When a tool magazine's carriage runs out by 200 mm, its upright servo leaves the hood and needs a shield against coolant and chips, which also parts two rubber flaps in the hood's window; 300 are needed a year. Measured from the motor's axis and up from the carriage's deck, the carriage offers two side flats 98 mm apart, from 5 to 44 mm up, with M5 threads level with the axis at 14 and 34 mm; the servo is 60 mm square and ends at 242 mm, and its plugs reach 39 mm to the rear. The deck's front lies 60 mm ahead of the axis, the window is 132 mm wide and ends at 250 mm, and at full stroke the spindle head stands 70 mm ahead and the hood's end panel 10 to 11.5 mm behind.

Front, sides and roof face the spray, while the rear must stay open for the plugs. So the shield is a U with a lid, folded from one laser-cut blank of 1.5 mm 304 sheet, which needs no paint. A slit about 5 mm wide stays open along each side of the roof, so that the three folds don't tear where they meet.

Its front face has a narrow place to stand. At 62 mm ahead of the axis it leads the deck by 2 mm, so smooth sheet touches the flaps first, and it still passes the spindle head by 8 mm.

The sides end 14 mm behind the axis. At full stroke that is 2.5 mm inside the hood's panel, so the servo's sides stay covered.

The sides lie on the 98 mm flats and are held there by four M5 screws. The lower edge is 6 mm above the deck. The top, at 247 mm, leaves 3 mm under the window's upper edge and 3.5 mm over the servo.

CAD program (CadQuery, mm):

```python
"""Motor shield. Origin on the motor's axis, level with the shield's lower edge, 6 mm above the carriage's deck; the front faces -x."""

import math

import cadquery as cq

SHEET = 1.5
BEND_R = 2  # inside every fold
DECK_R = 60
NOSE_FLATS = 98
SHIELD_H = 241
SHIELD_FRONT = DECK_R + 2
SHIELD_TAIL = 14
SHIELD_SCREW_UPS = (8, 28)
CLEAR = {3: 3.4, 4: 4.5, 5: 5.5, 6: 6.6, 8: 9}

half, fold = NOSE_FLATS / 2 + SHEET, BEND_R + SHEET
roof = half - fold - SHEET
length = SHIELD_FRONT + SHIELD_TAIL
wall_top = SHIELD_H - fold

# front and side walls
inside = (
    cq.Workplane("XY", origin=(SHEET - SHIELD_FRONT, 0, 0))
    .box(length - SHEET, NOSE_FLATS, wall_top, centered=(False, True, False))
    .edges("|Z and <X")
    .fillet(BEND_R)
)
shield = (
    cq.Workplane("XY", origin=(-SHIELD_FRONT, 0, 0))
    .box(length, 2 * half, wall_top, centered=(False, True, False))
    .edges("|Z and <X")
    .fillet(fold)
    .cut(inside)
)

# corner reliefs
reliefs = (
    cq.Workplane("XY", origin=((SHIELD_TAIL - SHIELD_FRONT) / 2, 0, wall_top - SHEET))
    .pushPoints([(0, side * (roof + half) / 2) for side in (-1, 1)])
    .rect(length, half - roof)
    .extrude(fold + SHEET)
)
shield = shield.cut(reliefs)

# roof, folded back from the front wall
bend_x = fold - SHIELD_FRONT
diagonal = math.sqrt(0.5)
top = (
    cq.Workplane("XZ")
    .moveTo(SHIELD_TAIL, SHIELD_H)
    .lineTo(bend_x, SHIELD_H)
    .threePointArc(
        (bend_x - fold * diagonal, wall_top + fold * diagonal),
        (-SHIELD_FRONT, wall_top),
    )
    .lineTo(SHEET - SHIELD_FRONT, wall_top)
    .threePointArc(
        (bend_x - BEND_R * diagonal, wall_top + BEND_R * diagonal),
        (bend_x, SHIELD_H - SHEET),
    )
    .lineTo(SHIELD_TAIL, SHIELD_H - SHEET)
    .close()
    .extrude(roof, both=True)
)
shield = shield.union(top)

screws = (
    cq.Workplane("XZ", origin=(0, half, 0))
    .pushPoints([(0, up) for up in SHIELD_SCREW_UPS])
    .circle(CLEAR[5] / 2)
    .extrude(2 * half)
)
result = shield.cut(screws)
```
